An encoder of 0.2 kg sits behind the brake in a servo motor's tail. It needs a carrier, which also has to hold two bundles of leads away from the brake's turning armature. Origin on the shaft axis, x across, y up.

- Housing: two ledges with M4 threads at (±48, 0) mm.
- Encoder: its sheet coupling is held by two M3 screws at (±34, 0) mm, on the carrier's rear face.
- A rotating hub, 16 mm across, passes through the middle.
- Armature: 68 mm across, just ahead of the carrier.
- Leads: a power bundle and a brake pair come down at the upper left, each held by a cable tie 2.5 mm wide.
- Room: side walls 54.5 mm from the axis, corners cut off at 53 mm radius. Keep clear above y = 30 mm to the right of x = −10 mm, for the earth lead.
- Up to 110 °C. 3,000 a year.

All the fixing points lie in one plane, so a flat plate will do: 5052-H32 aluminium, 4 mm thick, laser cut, drilled and tumbled. The thickness gives the two M3 screws their thread without nuts.

The plate spans the ledges with 4.5 mm holes and narrows toward its ends. A 30 mm hole leaves 7 mm round the turning hub.

A lobe at the upper left holds the leads. It has two 5 mm eyes, at (−19, 39) and (−36, 24) mm, each with 4 mm of metal to the edge for the tie to wrap. The eyes lie 43 mm from the axis, and the armature ends at 34 mm, so the ties hold the leads clear of it.

The lobe ends at x = −12.5 mm, short of the earth lead, and its slanted corner follows the housing's cut-off corner.

The model, in CadQuery:

```python
"""Encoder plate."""

import cadquery as cq

CLEAR = {3: 3.4, 4: 4.5, 5: 5.5, 8: 9, 10: 11}
LEDGES = [(-48, 0), (48, 0)]
PLATE_SHEET = 4
COUPLING_SPAN = 68
PLATE_HOLE = 30
POWER_EYE, BRAKE_EYE, EYE, EYE_WEB = (-19, 39), (-36, 24), 5, 4  # in the encoder plate's lobe, where the leads are tied clear of the brake's armature
EYE_REACH = EYE / 2 + EYE_WEB


def rounded(corners, thickness):
    """A sheet with an outline of corners (x, y, radius)."""
    sheet = cq.Workplane("XY").polyline([corner[:2] for corner in corners]).close().extrude(thickness)
    for x, y, radius in corners:
        if radius:
            sheet = sheet.edges(cq.selectors.NearestToPointSelector((x, y, thickness / 2))).fillet(radius)
    return sheet


def encoder_plate_corners():
    end, top, side = LEDGES[1][0] + 5, POWER_EYE[1] + EYE_REACH, BRAKE_EYE[0] - EYE_REACH
    right = [(12, -24, 10), (end, -8, 3), (end, 8, 3), (12, 24, 10)]
    lobe = [(POWER_EYE[0] + EYE_REACH, 24, 4), (POWER_EYE[0] + EYE_REACH, top, 4), (POWER_EYE[0] - EYE_REACH, top, 4), (side, BRAKE_EYE[1] + EYE_REACH, 4), (side, 12, 4)]
    return [*right, *lobe, *[(-x, y, radius) for x, y, radius in reversed(right[:-1])]]


plate = (
    rounded(encoder_plate_corners(), PLATE_SHEET)
    .faces(">Z")
    .workplane(origin=(0, 0, 0))
    .hole(PLATE_HOLE)
    .pushPoints(LEDGES)
    .hole(CLEAR[4])
    .pushPoints([POWER_EYE, BRAKE_EYE])
    .hole(EYE)
    .pushPoints([(-COUPLING_SPAN / 2, 0), (COUPLING_SPAN / 2, 0)])
    .hole(2 * 1.5)
)

result = plate
```
